- Carries the servo that rolls a robot's hand, and is itself the upper half of the forearm.
- Datum: distances down the forearm from the elbow axis.
- Bracket above: flat underside at 54 mm, with six M2.5 screws on a 51.6 mm circle, at 0, 45, 135, 180, 225 and 315 degrees.
- Servo inside: 46 mm diameter, 50 mm long, mounting face down at 110 mm. Six M2.5 threads on a 40 mm circle, the first at 30 degrees. Its 32 mm output boss ends at 118 mm, where a turning plate begins.
- Bending at the upper joint: 60 N m, when the elbow drive gives its peak. Twist: 11 N m.
- Indoor air.
- Yearly need: 200.

A round servo between two flat joints suggests a tube, turned from 7075 bar. It is 57 mm outside and 46.4 mm inside, so the servo slides in with 0.2 mm all round. It rests on a 4 mm lip, whose 34 mm hole lets the output through. The lip's outside widens to 60 mm, and it ends 4 mm short of the turning plate.

The wall follows from the upper screws. Its 5.3 mm leave at least 1.3 mm on each side of the M2.5 threads. Under 60 N m the hardest-pulled screw takes about 430 N, and the tube itself sees less than 10 MPa.

Eight flutes, 1.5 mm deep, run down from the top between the threads and leave 3.8 mm of wall. Three small blind dots run down the front.

The part in FreeCAD (millimetres):

```python
"""Forearm housing. Origin: the elbow axis, z up, so distances down the forearm are negative. 0 degrees: +x; front: -y."""

import math
import FreeCAD as App
import Part
from FreeCAD import Vector

LEAD = 0.5  # lead-in chamfer
PITCH = {2: 0.4, 2.5: 0.45, 3: 0.5, 4: 0.7, 5: 0.8, 6: 1, 8: 1.25}
CLEAR = {2: 2.4, 2.5: 2.9, 3: 3.4, 4: 4.5, 5: 5.5, 6: 6.6, 8: 9}


def polar(r, angle):
    return r * math.cos(math.radians(angle)), r * math.sin(math.radians(angle))


def ring(pcd, count, start=0):
    return [polar(pcd / 2, start + 360 * k / count) for k in range(count)]


def spin(*corners):
    """A profile of (radius, z), turned about z; a third number chamfers that corner."""
    spots, profile = [Vector(c[0], 0, c[1]) for c in corners], []
    for k, (c, at) in enumerate(zip(corners, spots)):
        if len(c) > 2:
            for j in (k - 1, (k + 1) % len(spots)):
                profile.append(at + (spots[j] - at).normalize() * c[2])
        else:
            profile.append(at)
    face = Part.Face(Part.makePolygon(profile + profile[:1]))
    return face.revolve(Vector(0, 0, 0), Vector(0, 0, 1), 360)


def holes(start, end, d, spots):
    """Cutters along z from start to end."""
    return [Part.makeCylinder(d / 2, abs(end - start), Vector(x, y, min(start, end))) for x, y in spots]


def tapped(face, inward, m, grip, spots):
    """Blind threads for screws that go in by grip."""
    return holes(face, face + inward * math.ceil(grip + 3.2 * PITCH[m]), m, spots)


FOREARM_TUBE = -54
FOREARM_END = -114
FOREARM_D = 57
FOREARM_FLUTES, FLUTE_D, FLUTE_END, FOREARM_DOTS = ring(FOREARM_D + 8, 8, 22.5), 11, -98, (-82, -92, -102)
FOREARM_SCREWS = ring(51.6, 4, 45) + ring(51.6, 2)
# the servo that rolls the hand
SERVO_D, SERVO_HUB_D, SERVO_LIP, SERVO_MOUNTS = 46, 32, 4, ring(40, 6, 30)

r, bore, lip = FOREARM_D / 2, SERVO_D / 2 + 0.2, FOREARM_END + SERVO_LIP
housing = spin(
    (bore, FOREARM_TUBE, LEAD),
    (r, FOREARM_TUBE, 0.3),
    (r, lip),
    (r + 1.5, lip, 0.3),
    (r + 1.5, FOREARM_END, LEAD),
    (SERVO_HUB_D / 2 + 1, FOREARM_END, 0.3),
    (SERVO_HUB_D / 2 + 1, lip),
    (bore, lip),
)
housing = housing.cut(holes(FOREARM_TUBE, FLUTE_END, FLUTE_D, FOREARM_FLUTES))
housing = housing.cut(tapped(FOREARM_TUBE, -1, 2.5, 6, FOREARM_SCREWS))
housing = housing.cut(holes(FOREARM_END, lip, CLEAR[2.5], SERVO_MOUNTS))
# dots 1.6 deep in the front; the cutters start 1 mm outside
housing = housing.cut([Part.makeCylinder(2.2 / 2, 1 + 1.6, Vector(0, -r - 1, z), Vector(0, 1, 0)) for z in FOREARM_DOTS])

result = housing.removeSplitter()
Part.show(result)
```
